- Joins a servo motor, in line, to the top of a ball screw's bearing housing. A coupling turns inside.
- Datum: screw axis and the housing's top face.
- Housing: 30 mm spigot, 3 high; four M4 threads at ±14, ±14.
- Screw end: 6 mm stub, its tip at height 20.
- Motor: 60 mm flange, 50 mm pilot 3 long, four M5 on a 70 mm circle, shaft 14 mm and 30 long.
- Coupling: 29 mm across, heights 10.5 to 41.8. It arrives on the motor's shaft; its lower clamp screw, 11 mm to the right of the axis at height 13.8, is tightened from the front afterwards.
- The coupling takes 0.18 mm of offset at most.
- Peak torque 1.91 N m. 60 a year.

Alignment decides this part: motor and screw must share an axis within what the coupling forgives. One block with both pilot bores does that better than plates and pillars. It is 6061-T6, 75 x 61 x 54 mm. The 30 mm bore in the floor can be reached through the 49 mm chamber, so both pilots can be bored from the motor's side in one clamping.

The height adds up from the shafts: the stub's tip at 20, a gap of 4 and the motor's 30 mm shaft make 54.

The chamber lets a key down to the four M4 screws in the 6 mm floor. It leaves 6 mm of wall at front and back and 13 mm at the sides. The motor's M5 threads lie in the solid corners, 12 mm deep.

A slot in the front, 7 wide and 31 high, opens onto the lower clamp screw. It is centred 9.5 mm right of the axis, so a 2 mm key passes at 11 mm with 1 mm to spare.

The model, in CadQuery:

```python
"""Motor bracket."""

import math
import cadquery as cq

SIDES = (-1, 1)
PITCH = {2.5: 0.45, 3: 0.5, 4: 0.7, 5: 0.8, 6: 1, 8: 1.25}  # metric coarse threads
CLEAR = {2.5: 2.9, 3: 3.4, 4: 4.5, 5: 5.5, 8: 9}  # their clearance holes
LEAD_IN = 0.5  # chamfer on seats and spigots

SPIGOT_D = 30
BRACKET_W = 75
BRACKET_D = 61
BRACKET_H = 54
BRACKET_FLOOR, PILOT_SEAT, CHAMBER_D = 6, 5, 49
BRACKET_SCREWS = [(s * 14, t * 14) for s in SIDES for t in SIDES]
KEY_SLOT_X, KEY_SLOT_W, KEY_SLOT_Z, KEY_SLOT_DEEP = 9.5, 7, (5.5, 29.5), 10.5  # for the coupling's lower screw
PILOT_D = 50
MOTOR_PCD = 70
MOTOR_SCREWS, MOTOR_THREAD = [(s * MOTOR_PCD / math.sqrt(8), t * MOTOR_PCD / math.sqrt(8)) for s in SIDES for t in SIDES], 12


def drill_depth(size, depth):
    """How deep a blind thread's core hole goes."""
    return depth + 2.5 * PITCH[size]


def core(size):
    return round(size - PITCH[size] + 0.01, 1) if size > 3 else size - PITCH[size]


# spigot seat, chamber and pilot seat, with their lead-ins
bore = (
    cq.Workplane("XZ")
    .polyline([
        (0, 0),
        (SPIGOT_D / 2 + LEAD_IN, 0),
        (SPIGOT_D / 2, LEAD_IN),
        (SPIGOT_D / 2, BRACKET_FLOOR),
        (CHAMBER_D / 2, BRACKET_FLOOR),
        (CHAMBER_D / 2, BRACKET_H - PILOT_SEAT),
        (PILOT_D / 2, BRACKET_H - PILOT_SEAT),
        (PILOT_D / 2, BRACKET_H - LEAD_IN),
        (PILOT_D / 2 + LEAD_IN, BRACKET_H),
        (0, BRACKET_H),
    ])
    .close()
    .revolve(360, (0, 0), (0, 1))
)

key_slot = (
    cq.Workplane("XZ", origin=(KEY_SLOT_X, -BRACKET_D / 2, sum(KEY_SLOT_Z) / 2))
    .slot2D(KEY_SLOT_Z[1] - KEY_SLOT_Z[0] + KEY_SLOT_W, KEY_SLOT_W, 90)
    .extrude(-KEY_SLOT_DEEP)
)

bracket = (
    cq.Workplane("XY")
    .box(BRACKET_W, BRACKET_D, BRACKET_H, centered=(True, True, False))
    .edges("|Z")
    .fillet(1)
    .cut(bore)
    .faces(">Z")
    .workplane()
    .pushPoints(BRACKET_SCREWS)
    .hole(CLEAR[4])
    .pushPoints(MOTOR_SCREWS)
    .hole(5, MOTOR_THREAD)
    .pushPoints(MOTOR_SCREWS)
    .hole(core(5), drill_depth(5, MOTOR_THREAD))
    .cut(key_slot)
)

result = bracket
```
